All switchgear of a wall charger and the rack for its power units go on one plate, about 25 kg once the units are in. It is built on the bench without them, then passed into the cabinet through an opening x ±262, y 26 to 392 (x from the middle, y up). 3,000 a year, out of the rain.

It sits on six M5 standoffs, 6.5 off the cabinet's back: (-190, 340), (-40, 228), (214, 345), (-237, 38), (10, 34), (248, 60). Four posts take M6 bolts from behind: x 190, 238; y 222, 378.

M4 screws come from the front, with no reach behind:
- rack: x -228.7, 152.7; y 202, 362
- relays: x 190, 238; y 155, 205, 278.5, 328.5
- rails: y 100; x -223, -173, -26, 74, 174
- terminals: (-145, 92), (-49, 132)
- earth bars: (-209.5, 40), (-170.5, 40), (238, 84.5), (238, 123.5)
- carrier: (204, 42), (204, 124), (32, 34)

A gland nut, 69 across corners, stands at (-95, 39), with wires rising from it.

A flat plate of 2 mm galvanised DX51D does this without bends: six standoffs spread the load, and zinc keeps the surface conductive where earth bars bolt down. It is laser-cut, then drilled and tapped in a jig.

Nothing behind can hold a nut, so the 26 M4 points are tapped in the plate. At 0.7 pitch, 2 mm gives nearly three threads. The posts get 6.6 holes instead; an M6 bolt head is 4 high and fits in the 6.5 mm behind.

The outline is 504 x 364. In height that leaves 1 mm at each edge of the opening, which is why the plate goes in squarely and carries no flanges.

The gland's nut reaches forward to the plate's level. A notch 80 wide, open at the bottom and running up to y 83, clears the nut by 5 mm at each side and lets the supply wires come forward.

CAD program (FreeCAD, mm):

```python
"""Mounting plate."""

import FreeCAD as App
import Part
from FreeCAD import Vector

SIDES = (-1, 1)
THIN = 1.2
STOUT = 2
CLEAR = {3: 3.4, 4: 4.5, 5: 5.5, 6: 6.6, 8: 9}
REAR_ENTRY = (-95, 39)
PLATE_LEFT = -244
PLATE_RIGHT = 260
PLATE_LOW = 27
PLATE_HIGH = 391
PLATE_SCREWS = [(-190, 340), (-40, 228), (214, 345), (-237, 38), (10, 34), (248, 60)]
RAIL_Y = 100
MAIN_RAIL, AUX_RAIL = (74, 230), (-198, 90)  # middle, length
RAIL_SCREWS = [(MAIN_RAIL[0] + x, RAIL_Y) for x in (-100, 0, 100)] + [(AUX_RAIL[0] + x, RAIL_Y) for x in (-25, 25)]
TERMINAL = (-97, 112)
TERMINAL_FEET = [(-48, -20), (48, 20)]
EARTH_BARS = [((-190, 40), 90), ((238, 104), 0)]
EARTH_FIXINGS = (-19.5, 19.5)
DC_COLUMNS = (190, 238)
PLUS_BAR_Y, FUSE_PITCH, RELAY_POLES, RELAY_FEET = 378, 63.5, 11, 25
PLUS_RELAY_Y, SHUNT_Y, MINUS_RELAY_Y = PLUS_BAR_Y - FUSE_PITCH - RELAY_POLES, 222, 180
RELAYS = [(x, y) for y in (PLUS_RELAY_Y, MINUS_RELAY_Y) for x in DC_COLUMNS]
POSTS = [(x, y) for y in (PLUS_BAR_Y, SHUNT_Y) for x in DC_COLUMNS]
CARRIER_FEET, CARRIER_PILLAR = [(204, 42), (204, 124)], (32, 34)
MODULE_L = 400
MODULE_H = 104
MODULE_X = -238
MODULE_Z = (176, 284)
MODULE_PLAY = 0.5
RACK_X = MODULE_X + MODULE_L / 2
RACK_Z = (sum(MODULE_Z) + MODULE_H) / 2
RACK_HALF = MODULE_L / 2 + MODULE_PLAY + THIN
RACK_FEET = [(-11, y) for y in (-80, 80)]


def pegs(d, start, end, places=((0, 0),)):
    """Upright cylinders, from one height to another."""
    return [Part.makeCylinder(d / 2, abs(end - start), Vector(x, y, min(start, end))) for x, y in places]


def figure(points, amount):
    """A closed outline, extruded; a third number rounds its corner."""
    corners = [Vector(p[0], p[1], 0) for p in points]
    solid = Part.Face(Part.makePolygon(corners + corners[:1])).extrude(Vector(0, 0, amount))
    for radius in sorted({p[2] for p in points if len(p) == 3}):
        middles = [Vector(p[0], p[1], amount / 2) for p in points if p[2:] == (radius,)]
        edges = [e for e in solid.Edges if any(e.CenterOfMass.distanceToPoint(m) < 0.001 for m in middles)]
        solid = solid.makeFillet(radius, edges)
    return solid


def about(centre, places):
    return [(centre[0] + x, centre[1] + y) for x, y in places]


def swung(point, pivot, angle):
    """Where a point comes to lie when turned anticlockwise about a pivot."""
    arm = Vector(point[0] - pivot[0], point[1] - pivot[1], 0)
    turned = App.Rotation(Vector(0, 0, 1), angle).multVec(arm)
    return (pivot[0] + turned.x, pivot[1] + turned.y)


def rack_screws():
    return [(RACK_X + side * (RACK_HALF + x), RACK_Z + y) for side in SIDES for x, y in RACK_FEET]


def relay_screws():
    return [(x, y + side * RELAY_FEET) for x, y in RELAYS for side in SIDES]


def earth_bar_screws():
    return [swung((middle[0], middle[1] + y), middle, angle) for middle, angle in EARTH_BARS for y in EARTH_FIXINGS]


def plate_taps():
    return rack_screws() + relay_screws() + RAIL_SCREWS + about(TERMINAL, TERMINAL_FEET) + CARRIER_FEET + earth_bar_screws() + [CARRIER_PILLAR]


notch = [(REAR_ENTRY[0] - 40, PLATE_LOW, 2), (REAR_ENTRY[0] - 40, 83, 10), (REAR_ENTRY[0] + 40, 83, 10), (REAR_ENTRY[0] + 40, PLATE_LOW, 2)]
plate = figure([(PLATE_LEFT, PLATE_LOW, 4), *notch, (PLATE_RIGHT, PLATE_LOW, 4), (PLATE_RIGHT, PLATE_HIGH, 4), (PLATE_LEFT, PLATE_HIGH, 4)], -STOUT)
plate = plate.cut(pegs(CLEAR[5], -STOUT, 0, PLATE_SCREWS))
plate = plate.cut(pegs(CLEAR[6], -STOUT, 0, POSTS))
plate = plate.cut(pegs(4, -STOUT, 0, plate_taps()))

result = plate
Part.show(result)
```
